- The axle of a planet gear, fixed at both ends.
- Measured from the floor of the front bore: an 8 mm H6 bore up to 6, a free span up to 28.3, then a second 8 mm H6 bore up to its floor at 33.3. The pin must not turn or shift in them.
- Fifteen loose needles, 2 x 19.8, roll directly on the middle of the span.
- A washer with an 8.2 mm bore slides over it at each end of the gear.
- Load from the gear: 1,556 N rated, 3,110 N peak, always square to the pin.
- At peak the second support can slip and leave 1,010 N on the pin there, also square to it.
- The gear turns at 1,600 rpm round it, in grease, for 15,000 hours.
- 4,500 a year.

Needles running straight on the pin make it a bearing race, and that decides most of it: 100Cr6, hardened through and ground to raceway finish. A stock dowel isn't ground that finely.

I keep one diameter, 8.02 mm, from end to end. It gives 0.02 mm of press in both bores, and a plain cylinder can be ground centreless after it has been parted from bar.

Taken as simply supported over 22.3 mm, the pin sees about 9.6 N·m at peak, or 32 × 9,640 / (π × 8.02³) = 190 MPa, low for this steel. If the second support slips, 1,010 N at 24.6 mm from the front bore gives about 490 MPa, which the hardened pin also stands. The length is 33 mm, 0.3 less than the distance between the floors, so the supports close on their own faces and not on the pin. Chamfers of 0.5 mm start it in the bores.

CAD program (OpenSCAD, mm):

```openscad
// Planet pin.

$fn = 96;

LEAD = 0.5;  // lead-in chamfers
PRESS = 0.02;
PIN_HOLE_D = 8;
PIN_L = 33;
PIN_D = PIN_HOLE_D + PRESS;  // ground to raceway quality, which a stock dowel isn't

module pin() {
    rotate_extrude()
        polygon([
            [0, 0],
            [PIN_D / 2 - LEAD, 0],
            [PIN_D / 2, LEAD],
            [PIN_D / 2, PIN_L - LEAD],
            [PIN_D / 2 - LEAD, PIN_L],
            [0, PIN_L]
        ]);
}

pin();
```
